This part joins the first joint of a robot arm to the shoulder housing above it, and carries the whole arm. It sees 204 N m about the joint's axis and 220 N m of tilting. 200 a year.

Datum: the reducer's output face, on its axis, looking toward the housing.

Below is an output hub with a Ø76 flange whose top is at 3 mm and a Ø43 boss that ends at 8 mm. Twelve M4 threads in the reducer, on a 57 mm circle from 15°, are reached through the hub. A 3 mm pin stands at 0° on that circle, up to 6 mm.

Above, the housing has a Ø104 socket from 0 to 26 mm. Its wall, 9 mm thick, has eight countersunk holes for M5 screws at 13 mm, at 0°, 45°, 90°, 145°, 180°, 225°, 270° and 315°.

Cables run along the axis. The housing goes on last, so everything inside must be tightened before.

Two screw patterns at right angles have to meet in one piece: axial ones into the reducer, radial ones from the housing. A cup does that. Its floor is screwed down first from the open side, then the housing slides over its wall.

The cup is turned from 6061-T6 bar, Ø103.9 for a sliding fit, and runs from 3 to 26 mm, so the socket's floor rests on its rim. The floor is 7 mm thick, with a 43 mm bore that centres on the hub's boss and lets the cables through. It has twelve 4.5 mm holes and a 3.2 mm hole for the pin, which only sets the angle.

Tilting pulls the worst M4 with 4 × 220 / (12 × 0.057) = 1.29 kN. The torque asks more of them: the pin has play, so friction carries it, and at a coefficient of 0.15 each screw must clamp with 204 / (12 × 0.0285 × 0.15) = 3.98 kN. Class 8.8 gives about 4 kN, which leaves no reserve, so use class 12.9, tightened to 4 N m for about 5.6 kN. The wall is 8 mm thick, to give the M5 threads length. The torque puts 204 / 0.052 / 8 = 490 N on each radial screw, and tilting up to 4 × 220 / (8 × 0.104) = 1.06 kN along the axis. Together that is 1.17 kN on the worst one, or 33 MPa on 5 × 7 mm of thread, which 6061-T6 bears easily. The hole at 145° lets the housing go on one way only.

The model, in CadQuery:

```python
"""Shoulder adapter."""

import cadquery as cq

CLEAR = {2.5: 2.9, 3: 3.4, 4: 4.5, 5: 5.5, 6: 6.6, 8: 9}
SOCKET_PLAY = 0.1
LEAD_IN = 0.5
GEAR_SHAFT = 35
OUT_PCD, OUT_N, OUT_M = 57, 12, 4
DRIVE_FLOOR = 7
HUB_FLANGE = 3
DOWEL_HOLE = 3.2  # in reducers and links: the pilots centre, the screws carry the torque, and the dowel only lets them go together one way
RADIAL_M = 5
NECK = 108
SOCKET, SOCKET_DEEP = 104, 26
SCREW_AT = 95
SCREWS = (*range(0, 315, 45), 305)  # one screw is out of step, so that the leg goes on one way only
ADAPTER_WALL = 8

nose_r = (GEAR_SHAFT + 8) / 2
outer_r = (SOCKET - SOCKET_PLAY) / 2
room_r = SOCKET / 2 - ADAPTER_WALL
high = SOCKET_DEEP
floor = HUB_FLANGE + DRIVE_FLOOR


def make_shoulder_adapter():
    """A cup on an output hub; z = 0 is the reducer's output face."""
    adapter = (
        cq.Workplane("XZ")
        .polyline([
            (nose_r + LEAD_IN, HUB_FLANGE),
            (outer_r - 0.3, HUB_FLANGE),
            (outer_r, HUB_FLANGE + 0.3),
            (outer_r, high - 0.8),
            (outer_r - 0.8, high),
            (room_r + LEAD_IN, high),
            (room_r, high - LEAD_IN),
            (room_r, floor),
            (nose_r, floor),
            (nose_r, HUB_FLANGE + LEAD_IN),
        ])
        .close()
        .revolve(360, (0, 0, 0), (0, 1, 0))
    )

    output_holes = (
        cq.Workplane("XY")
        .polarArray(OUT_PCD / 2, 180 / OUT_N, 360, OUT_N)
        .circle(CLEAR[OUT_M] / 2)
        .extrude(floor)
    )
    output_dowel = cq.Workplane("XY").center(OUT_PCD / 2, 0).circle(DOWEL_HOLE / 2).extrude(floor)
    adapter = adapter.cut(output_holes).cut(output_dowel)

    screw_hole = (
        cq.Workplane("YZ", origin=(room_r - 1, 0, NECK - SCREW_AT))
        .circle(RADIAL_M / 2)
        .extrude(ADAPTER_WALL + 1)
    )
    for a in SCREWS:
        adapter = adapter.cut(screw_hole.rotate((0, 0, 0), (0, 0, 1), 90 - a))
    return adapter


result = make_shoulder_adapter()
```
